An outdoor terminal box needs a cable entry that seals and holds a round sheathed cable of 6.5 to 7.5 mm. Until an installer fits the cable, the entry must stay closed.

Datum: the plane of the box's open mouth, which a flat rubber gasket covers. The box wall is 1.6 mm thick and has a notch 18 mm wide and 9.6 mm deep, open at the mouth. Inside the box, two ribs end 11.6 mm from the datum and press on this part. The cable runs parallel to the datum, 4.8 mm from it, and crosses the wall at 35° to the wall's face. Terminals begin 11.5 mm in from the wall's mid-plane, and the cores need space to bend in front of them. Someone may pull on the cable. Rain and sun; 5,000 a year.

The entry has to stretch over a range of cables and stay weatherproof, so it is compression moulded in EPDM round a core pin.

The bore is 6.4 mm, which stretches by 0.1 to 1.1 mm on the sheath. It stops at a 0.9 mm skin that the installer pierces.

An 18 x 9.6 mm web fills the notch. Outside it is a lip 22 mm wide and 1.2 thick, and inside a thicker body. Both overlap the notch's sides by 2 mm, so a pull on the grommet either way lands on the box wall. The body is 11.9 mm high where the ribs leave 11.6, and that 0.3 mm squeeze presses it on the gasket.

The body follows the cable at 35° and ends square to it, 9 mm along the bore. Its farthest corner lies 8.8 mm from the wall's mid-plane, 2.7 short of the terminals.

The grommet alone does not hold the thinnest cable. On a 6.5 mm sheath the bore stretches by 1.6%, so EPDM of 4 MPa presses with at most 0.04 MPa on some 240 mm²; at friction 0.5 that holds 5 N, and the ribs' squeeze adds about as much. A hand pulls far harder, and the cores and terminals would take the rest. So the fitting instructions add a rubber-lined steel P-clip of the sheath's size, with a hole for a 3/8 inch bolt, closed tight on the cable under the head of the pedestal's nearest mounting bolt, with a little slack between clip and box. A pull from outside then ends at that bolt. A cable tie behind the body would not do: on a 7.5 mm sheath it reaches 10.6 mm from the wall's mid-plane, and the 0.9 left before the terminals is less than a core is thick.

CAD program (build123d, mm):

```python
"""Cable grommet. Its bore lies along x, which slants through the box's wall at the origin; the installer pierces the skin at its inner end.
Body and outer lip hold the edge of the notch between them; a clip outside the box takes the cable's pull."""

import math
from build123d import *

def sin(angle):
    return math.sin(math.radians(angle))


def cos(angle):
    return math.cos(math.radians(angle))


def tan(angle):
    return math.tan(math.radians(angle))


BOX_WALL = 1.6
CABLE_D = 6.4
ENTRY_ANGLE = 35
ENTRY_L = 18
ENTRY_H = 9.6
ENTRY_WALL = 1.2
ENTRY_REACH = 9
ENTRY_SHOULDER = 2
ENTRY_SQUEEZE = 0.3
ENTRY_RIB_Z = 11.6
ENTRY_SKIN = 0.9
UP = (Align.CENTER, Align.CENTER, Align.MIN)


def polar(radius, angle, across=0):
    return radius * cos(angle) - across * sin(angle), radius * sin(angle) + across * cos(angle)


def facing(origin, way, x_dir=None):
    """A place whose z axis points that way."""
    return Plane(origin, x_dir=x_dir, z_dir=way).location


def outline(points, radius=0):
    with BuildSketch() as plan:
        area = sum(a[0] * b[1] - a[1] * b[0] for a, b in zip(points, [*points[1:], points[0]]))
        Polygon(*(points if area > 0 else points[::-1]), align=None)
        if radius:
            fillet(plan.vertices(), radius)
    return plan.sketch


def turned(profile):
    """A profile of (radius, z) revolved about z."""
    with BuildPart() as body:
        with BuildSketch(Plane.XZ):
            add(outline(profile))
        revolve(axis=Axis.Z)
    return body.part


def taper(diameter, z0, z1, angle, at=(0, 0)):
    """A round boss or core pin of that diameter at z0, narrowing toward z1 (widening, if the angle is negative)."""
    return Pos(at) * turned([(0, z0), (diameter / 2, z0), (diameter / 2 - abs(z1 - z0) * tan(angle), z1), (0, z1)])


ENTRY_Z = ENTRY_H / 2


def entry_core():
    return facing((ENTRY_SKIN - ENTRY_REACH, 0, ENTRY_Z), (1, 0, 0)) * taper(CABLE_D, 0, 4 * ENTRY_L, 0)


wall, back = BOX_WALL / 2, ENTRY_L / 2 + ENTRY_SHOULDER
low, high = (polar(-ENTRY_REACH, -ENTRY_ANGLE, across) for across in (-CABLE_D / 2 - 0.5, CABLE_D / 2 + ENTRY_WALL))
ledge = wall + 1.5 * ENTRY_SHOULDER
with BuildPart() as grommet:
    with BuildSketch():
        add(outline([(back, wall), (back, ledge), (high[0] + (high[1] - ledge) / tan(ENTRY_ANGLE), ledge), high, low, (-back, low[1]), (-back, wall)]), rotation=ENTRY_ANGLE)
    extrude(amount=ENTRY_RIB_Z + ENTRY_SQUEEZE)
    with Locations(Rot(0, 0, ENTRY_ANGLE)):
        Box(ENTRY_L, BOX_WALL, ENTRY_H, align=UP)
        with Locations((0, -wall - ENTRY_WALL / 2)):
            Box(2 * back, ENTRY_WALL, ENTRY_H + ENTRY_SHOULDER, align=UP)
    add(entry_core(), mode=Mode.SUBTRACT)

result = grommet.part
```
